Turning this ring by 234° focuses a camera lens. It screws into the barrel by a right-hand 36 x 0.5 mm thread at z 28.4 to 32.6 (z forward from the camera flange) and drives the lens tube by the tube's left-hand male 33 x 1.5 mm thread, which spans z 36.5 to 43. A grip with a 40 mm bore is clamped on it by three M2 screws at z 39. The barrel's rim, 36.2 mm in bore, ends at z 37.8, and in a cut-out of that rim a stop dog on the grip reaches in to 36.5 mm diameter; ahead, a 39.2 mm lens cell begins at z 43. A spring loads both threads with 11 N, and the fit must stay smooth from -20 to +60 °C in grease. Barrel and tube are anodised aluminium. Yearly need: 8,000.

Both mating threads are anodised aluminium, so this ring is brass C360, left bare, which runs well on them and can be lapped in. It is turned from tube with both threads cut in one chucking, because any offset between them would bind or tilt the optics.

The outer thread is 7.4 mm long and starts level with the barrel's, so 3.9 of the barrel's 4.2 mm stay engaged as the ring climbs 0.33 mm. A 35.2 mm neck then clears the stop dog by 0.65 mm a side and the rim by 0.5 mm. It leaves a 1 mm wall over the 33.2 mm bore.

The hub starts at z 38.1, 0.3 mm ahead of the rim, and ends at z 42.4, short of the cell. At 39.94 mm it centres the grip. The set screws press on a band 0.3 mm lower, so their marks can't jam the grip when it is reset. Two 1.5 mm holes in the front take a pin spanner.

The part in FreeCAD (millimetres):

```python
"""Helicoid."""

import FreeCAD as App
import Part
from FreeCAD import Vector

EDGE = 0.2  # edge break
RUN = 0.06
UNDERCUT, RECESS = 0.8, 0.2  # reliefs: under a male thread, over a female one
GRIP_BORE = 40
FOCUS_SCREW_Z = 39
TRACK_W, TRACK_DEPTH = 2.4, 0.3  # band for the tips of the grip's set screws; the hub's rear face cuts its width to 2.1
FOCUS_DOG = (36.5, 36.5, 37.8)
FOCUS_RIM = (FOCUS_DOG[1] - EDGE, FOCUS_DOG[2])
OUTER_D, OUTER, OUTER_END = 36, (28.4, 32.6), 35.8
INNER_D = 33
INNER = (37, 42.4)
HUB_Z = FOCUS_RIM[1] + 0.3
HELICOID_SPANNER = (18.1, 1.5, 2)


def steps(z, *lands):
    """Corners (diameter, z) of a stepped face that starts at z; a land is (diameter, z of its front end)."""
    starts = [z, *(end for _, end in lands)]
    return [corner for start, (d, end) in zip(starts, lands) for corner in ((d, start), (d, end))]


def rims(*corners):
    """Edge filter for the circles at the given corners (diameter, z)."""
    return lambda e: isinstance(e.Curve, Part.Circle) and any(
        abs(2 * e.Curve.Radius - d) < 1e-3 and abs(e.Curve.Center.z - z) < 1e-3 for d, z in corners
    )


rear, front = INNER
track_d = GRIP_BORE - RUN - 2 * TRACK_DEPTH
outside = steps(OUTER[0], (OUTER_D, OUTER_END), (OUTER_D - UNDERCUT, HUB_Z),
                (track_d, FOCUS_SCREW_Z + TRACK_W / 2), (GRIP_BORE - RUN, front))
inside = steps(OUTER[0], (INNER_D + RECESS, rear), (INNER_D, front))

points = [Vector(d / 2, 0, z) for d, z in outside + inside[::-1]]
profile = Part.Face(Part.makePolygon(points + points[:1]))
ring = profile.revolve(Vector(0, 0, 0), Vector(0, 0, 1), 360)
ring = ring.makeChamfer(0.4, list(filter(rims((OUTER_D, OUTER[0])), ring.Edges)))
ring = ring.makeChamfer(EDGE, list(filter(rims(
    (INNER_D + RECESS, OUTER[0]),
    (OUTER_D, OUTER_END),
    (track_d, HUB_Z),
    (GRIP_BORE - RUN, front),
    (INNER_D, front),
), ring.Edges)))

r, d, depth = HELICOID_SPANNER
for x in (r, -r):
    ring = ring.cut(Part.makeCylinder(d / 2, depth, Vector(x, 0, front - depth)))

result = ring
Part.show(result)
```
